This part carries about 1 kg of electronics inside a robot's skirt, on two M6 screws in the mast's centre line, 105 and 190 mm above the floor, with a 5 mm pad behind it. Facing forward it holds two motor drivers (56 x 84 mm, M4 screws 96 mm apart), a contactor (40 x 44, 52 apart), a converter (32 x 46, 58 apart) and a control board (140 x 84, M3 on 132 x 76); facing a service hatch behind, it holds a fuse block (44 x 84, 96 apart), a computer (85 x 56, M2.5 on 58 x 49) and a 25 mm round socket, and 150 mm above the floor two sensor leads pass its left edge, and the brakes' release cable its right edge, from front to back. The skirt leaves about 270 mm of width at the top and closes in 306 mm above the floor; three are needed a year, for dry indoor use.

Both faces are needed: the fuses, computer and socket have to face the hatch, and the rest fits in front. A flat sheet 256 mm wide, from 70 to 296 mm above the floor, takes them all and stays inside the skirt.

I use 2 mm 5052 aluminium. It is light, bends without cracking and is soft enough for pressed-in fasteners. Twelve M4 clinch nuts and eight standoffs mean that every unit but the socket is screwed on from its own side, with no loose nut behind.

The sheet is held only on its centre line, but is stiff enough sideways: half the load, shaken at 1 g (5 N) and 80 mm out, bends even the 85 mm strip between the screws by only 5 x 80³ / (3 x 70 000 x 57) = 0.2 mm. Both upright sides are bent back into 14 mm lips. These run parallel to the mast, so they add nothing sideways, but they keep the sheet from bowing over its height. Each lip has a rounded ear with a nut for a cable clip, which holds the leads that pass the tray's edge from front to back. The socket gets a 25.6 mm hole.

All holes are laser-cut in the flat, and two bends finish the part. No plating is needed indoors.

CAD program (build123d, mm):

```python
"""Electronics tray. Y is the height above the floor, Z points forward from the tray's front face, and X to the robot's left.

Fuse block, computer and socket are on the back, and their places are given as seen from behind.
"""

import math
from build123d import *

PLAY = 0.3
LEAD_CLIP = (8, 5, 1, 10)  # the loop's offset from the screw, its bore, the band's thickness and width
POWER_PLUG_D = 25
RACK_T = 2
RACK_W = 256
RACK_Z = (70, 296)
RACK_LIP = 14
RACK_CLIP = (13, 150, 8)  # a P-clip on an ear of each lip: its screw's distance behind the tray's front face, the cable's height, and the ear's radius
RACK_MAST_Z = (105, 190)
DRIVER_AT = [(80, 134), (-80, 134)]
DRIVER_HOLES = [(0, -48), (0, 48)]
CONTACTOR_AT = [(0, 148)]
CONTACTOR_HOLES = [(-26, 0), (26, 0)]
FUSE_BLOCK_AT = [(-48, 238)]
FUSE_BLOCK_HOLES = [(0, -48), (0, 48)]
CONVERTER_AT = [(-92, 245)]
CONVERTER_HOLES = [(0, -29), (0, 29)]
POWER_SOCKET_AT = (-96, 268)
BOARD_AT = (0, 245)
BOARD_PITCH = (132, 76)
COMPUTER_AT, COMPUTER_PITCH = (88, 245), (58, 49)  # Raspberry Pi pattern, M2.5; its ports point down and its card up
CLEARANCE = {2.5: 2.9, 3: 3.4, 4: 4.5, 5: 5.5, 6: 6.6, 8: 9}
CLINCH = {4: (5.4, 7.9, 2), 5: (6.4, 8.7, 2), 6: (8.7, 11, 4)}  # shank, body, height
STANDOFF_D = 4.2
HANGING = (Align.CENTER, Align.CENTER, Align.MAX)


def grid(across, along):
    return [(u * across / 2, v * along / 2) for u in (-1, 1) for v in (-1, 1)]


def polygon(points, radius=0):
    face = Face(Wire.make_polygon(points))
    face = face if face.normal_at().Z > 0 else Face(Wire.make_polygon(points[::-1]))
    return face.fillet_2d(radius, face.vertices()) if radius else face


def folded(path, thickness):
    """The section of sheet bent square along a middle line, with an inner radius of one thickness."""
    path = [Vector(p) for p in path]
    lefts = [(b - a).normalized().rotate(Axis.Z, 90) * thickness / 2 for a, b in zip(path, path[1:])]
    shifts = [lefts[0], *(a + b for a, b in zip(lefts, lefts[1:])), lefts[-1]]
    face = polygon([p + s for p, s in zip(path, shifts)] + [p - s for p, s in zip(path, shifts)][::-1])
    for corner, before, after in zip(path[1:], lefts, lefts[1:]):
        inward = (before + after) * math.copysign(1, before.cross(after).Z)
        for point, radius in ((corner + inward, thickness), (corner - inward, 2 * thickness)):
            face = face.fillet_2d(radius, [face.vertices().sort_by_distance(point)[0]])
    return face


def sheet_corners(part, thickness, near):
    """The short edges across the sheet that lie at the free corners which the test picks."""
    return [e for e in part.edges().filter_by(GeomType.LINE) if abs(e.length - thickness) < 1e-6 and near(e.center())]


UNIT_HOLES = [(u + a, v + b) for places, holes in ((DRIVER_AT, DRIVER_HOLES), (CONTACTOR_AT, CONTACTOR_HOLES), (CONVERTER_AT, CONVERTER_HOLES)) for u, v in places for a, b in holes]
FUSE_HOLES = [(u + a, v + b) for u, v in FUSE_BLOCK_AT for a, b in FUSE_BLOCK_HOLES]
BOARD_HOLES, COMPUTER_HOLES = ([(at[0] + u, at[1] + v) for u, v in grid(*pitch)] for at, pitch in ((BOARD_AT, BOARD_PITCH), (COMPUTER_AT, COMPUTER_PITCH[::-1])))
LIP_SEATS = [Plane((side * RACK_W / 2, RACK_CLIP[1] - LEAD_CLIP[0], -RACK_CLIP[0]), x_dir=(0, 0, -side), z_dir=(side, 0, 0)).location for side in (1, -1)]  # left, right

half = (RACK_W - RACK_T) / 2
with BuildPart() as tray:
    with BuildSketch(Plane.XZ.offset(-RACK_Z[0])):
        add(folded([(-half, -RACK_LIP), (-half, -RACK_T / 2), (half, -RACK_T / 2), (half, -RACK_LIP)], RACK_T))
    extrude(amount=RACK_Z[0] - RACK_Z[1])
    fillet(sheet_corners(tray.part, RACK_T, lambda at: at.Z < 0.1 - RACK_LIP), 4)
    for diameter, front, back in ((CLINCH[4][0], UNIT_HOLES, FUSE_HOLES), (STANDOFF_D, BOARD_HOLES, COMPUTER_HOLES), (CLEARANCE[6], [(0, z) for z in RACK_MAST_Z], []),
                                  (POWER_PLUG_D + 2 * PLAY, [], [POWER_SOCKET_AT])):
        with Locations(front + [(-u, v) for u, v in back]):
            Hole(diameter / 2)
    with Locations(LIP_SEATS):
        Cylinder(RACK_CLIP[2], RACK_T, align=HANGING)
        Cylinder(CLINCH[4][0] / 2, RACK_T, align=HANGING, mode=Mode.SUBTRACT)

result = tray.part
```
